Two 80 mm fans in a tester's rear panel must draw their air through the fins of two heat sinks, not over them or from the vents in the right wall, which run on 63 mm behind the sinks. Measured from the sinks' tops and rear ends, midway between them, the sinks reach 173 mm to each side and the floor lies 42 mm down. M3 threads wait in the sinks 10 mm forward, at 39.6 and 136.4 mm to each side, and in a partition 178 mm to the left, 8.8 mm back and 32.8 mm up. Room ends 86.4 mm up, 40.8 mm down, 78.8 mm back and 179.5 mm to the right. Two ribbon grommets for 36 x 13 mm slots sit 88 mm to each side, and a cable grommet for a 16 mm hole 27 mm left, all 48.8 mm up. Feed leads carrying 12.5 A cross the front 22.8 mm up and need tying. Yearly need: 3,000.

Air takes the easiest way, so the wall has to close two of them: the space above the sinks and the vents behind them. One bent sheet does both. Its main face stands on the sinks' rear ends and rises 85.8 mm, just under the cover. At the right it turns back into a wing that runs 77 mm to the rear panel and down almost to the floor, between the fans and the side vents.

I chose 1.2 mm galvanised DX51D, turret punched and bent. It is hidden inside the case, so the zinc is finish enough.

A 16 mm flange along the bottom lies on both sinks and takes four M3 screws; another at the left takes one into the partition. Their holes are 3.4 mm. Three bridges, 4 mm wide and 3 mm high, are lanced out of the front face for cable ties, so the feed leads need no separate clips.

The part in OpenSCAD (millimetres):

```openscad
// Baffle. The origin lies 27 mm to the left of the brief's datum, 300 mm in front of it
// and 43.2 mm below it; x runs to the right, y to the rear, z up.

$fn = 96;
eps = 0.01;

SHEET = 1.2;  // chassis, cover, rear panel and inner walls
BEND = 1;  // inside radius
SHEET_R = SHEET + BEND;  // outside radii
FLANGE = 16;  // screwed flanges
FLANGE_HOLE = 10;  // from the outside of the bend
CLEAR_3 = 3.4;
BRIDGE_L = 18;  // for cable ties
BRIDGE_W = 4;
BRIDGE_H = 3;
PITCH = 44;
CHANNEL_MID = 27;
BANK_X = [for (side = [-1, 1]) CHANNEL_MID + side * 2 * PITCH];
SINK_W = 170;
SINK_L = 100;
SINK_H = 42;
SINK_Y = 200;  // front end
SINK_TOP = SHEET + SINK_H;
FIN_PITCH = PITCH / 5;
PARTITION_X = -151;  // its right face, on which the left flange lies
INNER_H = 129;
PARTITION_Y = [10, 377];
DC_GROMMET_Z = 66;
LARGE_GROMMET_HOLE = 16;
BAFFLE_Y = SINK_Y + SINK_L;  // its rear face
BAFFLE_X = 204;  // outside of its wing
BAFFLE_SCREWS = [for (side = [-1, 1]) [side * 5.5 * FIN_PITCH, BAFFLE_Y - FLANGE_HOLE]];
BAFFLE_TAB_Z = 76;  // height of the screw into the partition
RIBBON_Z = 92;
RIBBON_SLOT = [36, 13];
RIBBON_SLOT_R = 2;
BAFFLE_GROMMET_X = 0;
BAFFLE_TIE_X = [-125, -40, 50];

BAFFLE_TAB_Y = BAFFLE_Y - SHEET + FLANGE_HOLE;

low = SINK_TOP + SHEET_R;
front = BAFFLE_Y - SHEET;
left = PARTITION_X + SHEET_R;
right = BAFFLE_X - SHEET_R;

// A square bend and its flange. The outside corner is at the origin,
// the sheet comes in along +x and the flange leaves along +y.
module fold(leg, length, t = SHEET, r = BEND) {
    R = r + t;
    end = max(leg, R + eps);
    linear_extrude(length, center = true)
        polygon(concat(
            [[-R - eps, 0]],
            [for (a = [270:5:360]) [-R + R * cos(a), R + R * sin(a)]],
            [[0, end], [-t, end]],
            [for (a = [360:-5:270]) [-R + r * cos(a), R + r * sin(a)]],
            [[-R - eps, t]]
        ));
}

// A round hole up through a sheet that lies on z = 0.
module pierce(d, t = SHEET) {
    translate([0, 0, -eps])
        cylinder(d = d, h = t + 2 * eps);
}

// Outline of a tie bridge, from one foot to the other.
function crest(drop = 0) = [
    [-BRIDGE_L / 2, -drop],
    [BRIDGE_H - BRIDGE_L / 2, BRIDGE_H - drop],
    [BRIDGE_L / 2 - BRIDGE_H, BRIDGE_H - drop],
    [BRIDGE_L / 2, -drop]
];

// A strap lanced out of the sheet's front face.
module tie_bridge() {
    mirror([0, 1, 0])
        linear_extrude(BRIDGE_W, center = true)
            polygon(concat(crest(), [for (i = [3:-1:0]) crest(SHEET)[i]]));
}

// The opening that the strap leaves in the sheet.
module tie_opening() {
    mirror([0, 1, 0])
        linear_extrude(BRIDGE_W, center = true)
            polygon(concat(
                crest(SHEET),
                [[BRIDGE_L / 2, -SHEET - eps], [-BRIDGE_L / 2, -SHEET - eps]]
            ));
}

module panel() {
    translate([0, BAFFLE_Y, 0])
        rotate([90, 0, 0])
            linear_extrude(SHEET)
                difference() {
                    translate([left, low])
                        square([right - left, INNER_H - low]);
                    for (x = BANK_X)
                        translate([x, RIBBON_Z])
                            offset(r = RIBBON_SLOT_R)
                                offset(delta = -RIBBON_SLOT_R)
                                    square(RIBBON_SLOT, center = true);
                    translate([BAFFLE_GROMMET_X, RIBBON_Z])
                        circle(d = LARGE_GROMMET_HOLE);
                }
}

module baffle() {
    difference() {
        union() {
            panel();
            translate([CHANNEL_MID, BAFFLE_Y, SINK_TOP])
                rotate([180, 90, 0])
                    fold(FLANGE, 2 * SINK_W);
            translate([PARTITION_X, front, (low + INNER_H) / 2])
                mirror([1, 0, 0])
                    fold(FLANGE, INNER_H - low);
            translate([BAFFLE_X, front, (low + INNER_H) / 2])
                fold(SHEET_R, INNER_H - low);
            // the wing shuts the fans off from the side vents
            translate([BAFFLE_X - SHEET, front + SHEET_R, SHEET + SHEET_R])
                cube([SHEET, PARTITION_Y[1] - front - SHEET_R, INNER_H - SHEET - SHEET_R]);
        }
        for (bank = BANK_X, screw = BAFFLE_SCREWS)
            translate([bank + screw[0], screw[1], SINK_TOP])
                pierce(CLEAR_3);
        translate([PARTITION_X, BAFFLE_TAB_Y, BAFFLE_TAB_Z])
            rotate([0, 90, 0])
                pierce(CLEAR_3);
        for (x = BAFFLE_TIE_X)
            translate([x, front, DC_GROMMET_Z])
                tie_opening();
    }
    for (x = BAFFLE_TIE_X)
        translate([x, front, DC_GROMMET_Z])
            tie_bridge();
}

baffle();
```
